Between the floor and the deck of a drone's fuselage, just ahead of the battery, a cross member is missing. It keeps the two apart and holds the belly's sides in shape.

Measure x from the centreline and z from the ground. The member stands at y = -248, where y runs aft from the wing's leading edge. The floor's top is at z = 126 and the floor starts at y = -250. The deck's underside is at z = 176.5. The belly's inner half width is about 57 at z = 126 and 71 at z = 176. A joining strip 0.5 mm thick runs along the inside of the belly's rim, from z = 172 upward. The battery comes forward to y = -233 when it is lifted out.

A hand on the deck's edge presses down with about 50 N. Damp air gets in. Mass matters. 60 a year.

A flat frame is enough here, since every neighbour meets it at an edge. I cut it by laser from 3 mm birch plywood, which is light and bonds well to floor, deck and belly, and varnish it against damp.

It stands on the floor at z = 126 and follows the belly's sides up to the deck. The top corners are notched 1.5 mm deep to clear the joining strips.

A window of about 106 × 30 mm with 10 mm corners takes out nearly half the mass. Posts about 18 mm wide remain at the top of the sides, with a bar of 11 mm below and 9 mm above. With 50 N at mid-span and no help from the deck, the upper bar sees 50 × 106 / 4 = 1,325 N mm on a modulus of 40 mm³, or 33 MPa. The bonded deck lowers that. At 3 mm thick it stays 13 mm clear of the battery.

The model, in CadQuery:

```python
"""Nose bulkhead, drawn flat: X runs from the centreline, Y is the height above the ground, and Z = 0 is the middle of the plywood, at y = -248 in the aircraft."""

import math
import cadquery as cq

POD_WALL = 1.2
BOND = 0.1
SKIN_BOND = 0.18
STRIP = (12, 0.5)  # joining strip behind the seams of fuselage and booms
DRAFT = 1.5
PLY = 3
PARTING, BELLY, RING_Y = 178, 116, 545
POD = [(*row, PARTING) for row in (
    (-368, 4, 174, 182, 2.2, 2.2), (-365, 17, 164, 191, 2.3, 2.4), (-356, 32, 153, 200, 2.4, 2.7), (-340, 46, 141, 209, 2.5, 3),
    (-315, 59, 130, 219, 2.6, 3.4), (-280, 68, 121, 230, 2.7, 3.9), (-230, 74, 117, 241, 2.8, 4.5), (-170, 75, BELLY, 249, 2.8, 5),
    (-70, 75, BELLY, 254, 3, 5), (20, 74, BELLY, 254, 3.3, 5), (80, 72, BELLY, 251, 3.7, 5), (140, 69, BELLY, 245, 3.7, 5),
    (250, 62, BELLY, 236, 3.4, 5), (330, 57, BELLY, 230, 3.1, 5), (450, 49, 130, 222, 2.9, 3.6), (RING_Y, 43, 145, 216, 2.8, 2.8))]
DECK_Z = PARTING + PLY / 2
BULKHEADS = {"nose": -248}
FLOOR_Z = 126


def even(rows, count):
    """Rows at even steps, on curves that pass through the given ones and never overshoot them."""
    steps = [math.hypot(b[0] - a[0], max(abs(v - u) for u, v in zip(a[1:4], b[1:4]))) for a, b in zip(rows, rows[1:])]
    rates = [[(v - u) / h for u, v in zip(a, b)] for a, b, h in zip(rows, rows[1:], steps)]
    slopes = [rates[0], *([2 * p * q / (p + q) if p * q > 0 else 0 for p, q in zip(a, b)] for a, b in zip(rates, rates[1:])), rates[-1]]
    out = []
    for i in range(count):
        s, k = i * sum(steps) / (count - 1), 0
        while k < len(steps) - 1 and s > steps[k]:
            s, k = s - steps[k], k + 1
        t, h = s / steps[k], steps[k]
        out.append([(1 + 2 * t) * (1 - t) ** 2 * a + t * (1 - t) ** 2 * h * p + t * t * (3 - 2 * t) * b + t * t * (t - 1) * h * q
                    for a, b, p, q in zip(rows[k], rows[k + 1], slopes[k], slopes[k + 1])])
    return out


def sunk(rows, wall):
    """The rows of the room inside a wall."""
    out = []
    for k, (y, half, z0, z1, above, below, mid) in enumerate(rows):
        a, b = rows[max(k - 1, 0)], rows[min(k + 1, len(rows) - 1)]
        leans = [math.atan2(way * (b[i] - a[i]), b[0] - a[0]) for i, way in ((1, 1), (2, -1), (3, 1))]
        back = math.sin(sum(leans) / 3)
        side, low, high = (wall * (1 - back * math.sin(t)) / math.cos(t) for t in leans)
        fuller = [-1 / math.log2((size * 0.5 ** (1 / power) - inset / math.sqrt(2)) / (size - inset))  # keeps the wall even round the shoulders
                  for power, size, inset in ((above, half + z1 - mid, side + high), (below, half + mid - z0, side + low))]
        out.append((y + wall * back, half - side, z0 + low, z1 - high, *fuller, mid))
    return out


def between(rows, at):
    """The row whose first number is at."""
    k = min(max(sum(r[0] <= at for r in rows), 1), len(rows) - 1)
    t = (at - rows[k - 1][0]) / (rows[k][0] - rows[k - 1][0])
    return [a + (b - a) * t for a, b in zip(rows[k - 1], rows[k])]


def belly(row):
    """The lower half of a fuselage section, closed along the widest line; it leans in from there by the draft."""
    _, half, z0, _, _, power, mid = row
    high = z0 - mid
    lean = math.tan(math.radians(DRAFT)) * abs(high)
    fine = []
    for k in range(401):
        t = k * math.pi / 400
        r = math.sin(t) ** (2 / power) if 0 < k < 400 else 0
        fine.append(cq.Vector((half - lean * r) * math.copysign(abs(math.cos(t)) ** (2 / power), math.cos(t)), mid + high * r, 0))
    run = [0]
    for a, b in zip(fine, fine[1:]):
        run.append(run[-1] + (b - a).Length)
    points = [fine[0]]
    for k in range(1, 16):
        s = run[-1] * k / 16
        i = sum(r <= s for r in run) - 1
        points.append(fine[i] + (fine[i + 1] - fine[i]) * ((s - run[i]) / (run[i + 1] - run[i])))
    points.append(fine[-1])
    ways = [cq.Vector(-lean, way * high, 0).normalized() * (run[-1] / 16) for way in (1, -1)]
    return cq.Workplane("XY").spline(points, tangents=ways, parameters=list(range(17)), scale=False).close()


room = sunk(even(POD, 400), POD_WALL + SKIN_BOND)  # the sections that frames may fill

# Stands between floor and deck
y, top, bottom = BULKHEADS["nose"], DECK_Z - PLY, FLOOR_Z
width = 2 * round(between(room, y)[1]) - 36
row = min((between(room, y + way * PLY / 2) for way in (-1, 1)), key=lambda r: r[1] - r[2])

# The belly's section from the floor up to the deck, clear of the joining strips
band = cq.Workplane("XY", origin=(0, (top + bottom) / 2, 0)).box(200, top - bottom, 2 * PLY)
strips = (
    cq.Workplane("XY")
    .pushPoints([(way * row[1], PARTING) for way in (1, -1)])
    .rect(6 * STRIP[1], STRIP[0] + 2 * BOND)
    .extrude(PLY, both=True)
)
window = (
    cq.Workplane("XY", origin=(0, (top + bottom) / 2 + 1, 0))
    .box(width, top - bottom - 20, 2 * PLY)
    .edges("|Z")
    .fillet(10)
)

result = belly(row).extrude(PLY / 2, both=True).intersect(band).cut(strips).cut(window)
```
